- Touches a docking station's spring contact and passes 15 A at 48 V into a carrier's charging lead.
- Datum: floor of a pocket in the insulating block that holds it; outwards is positive.
- Pocket: 22 × 16.2, 3 deep, with 4 mm corner radii. Its floor is 6 thick with a 6.6 hole.
- Outside the block: a steel wall with a 25 mm hole, then a plastic cover with a 22 mm hole, whose outer face is at 10.
- The touching face must stand at least 2 proud of the cover.
- Behind the block: an M6 ring terminal 1 thick on a 2.5 mm² lead, which has to stay tight for years although the block's plastic creeps.
- 300 a year; the face is wiped at each docking.

Copper carries the current with ease: 15 A through an M6 thread's 20 mm² is 0.75 A/mm². Nickel plating keeps the wiped face from tarnishing.

The part is turned in one piece, so no joint lies between face and stud. The head is 20 across, 1 mm clear of the cover's hole all round, and 13 high, so it stands 3 proud. Its rim has a 1 mm chamfer.

Two flats 16 apart are milled on the lowest 3.5 mm. They sit in the 16.2 pocket and take the tightening torque. Being higher than the pocket is deep, they keep the round head off the block.

The stud is 23 long for the sake of the joint. A washer and first nut only hold the contact in the block. The terminal is clamped between that nut and a second one with a spring washer, metal on metal, so creep can't loosen it. The stack uses 20.5 mm.

The part in build123d (millimetres):

```python
"""Charge contact. Two flats under its head sit in the block. The first nut only holds it there; the lead's terminal is clamped between that nut and a second."""

from build123d import *

CONTACT_D = 20
CONTACT_H = 13
CONTACT_STUD = 23
CONTACT_FLATS = (16, 3.5)
UP = (Align.CENTER, Align.CENTER, Align.MIN)
CUT = Mode.SUBTRACT


def turned(*points):
    """A solid of revolution about z from its (radius, z) outline."""
    with BuildPart() as part:
        with BuildSketch(Plane.XZ):
            Polygon(*points, align=None)
        revolve(axis=Axis.Z)
    return part.part


head, (across, high) = CONTACT_D / 2, CONTACT_FLATS
with BuildPart() as part:
    add(turned((0, -CONTACT_STUD), (2.3, -CONTACT_STUD), (3, 0.7 - CONTACT_STUD), (3, 0), (head, 0), (head, CONTACT_H - 1), (head - 1, CONTACT_H), (0, CONTACT_H)))
    with Locations((0, -across), (0, across)):
        Box(CONTACT_D, across, high, align=UP, mode=CUT)

result = part.part
```
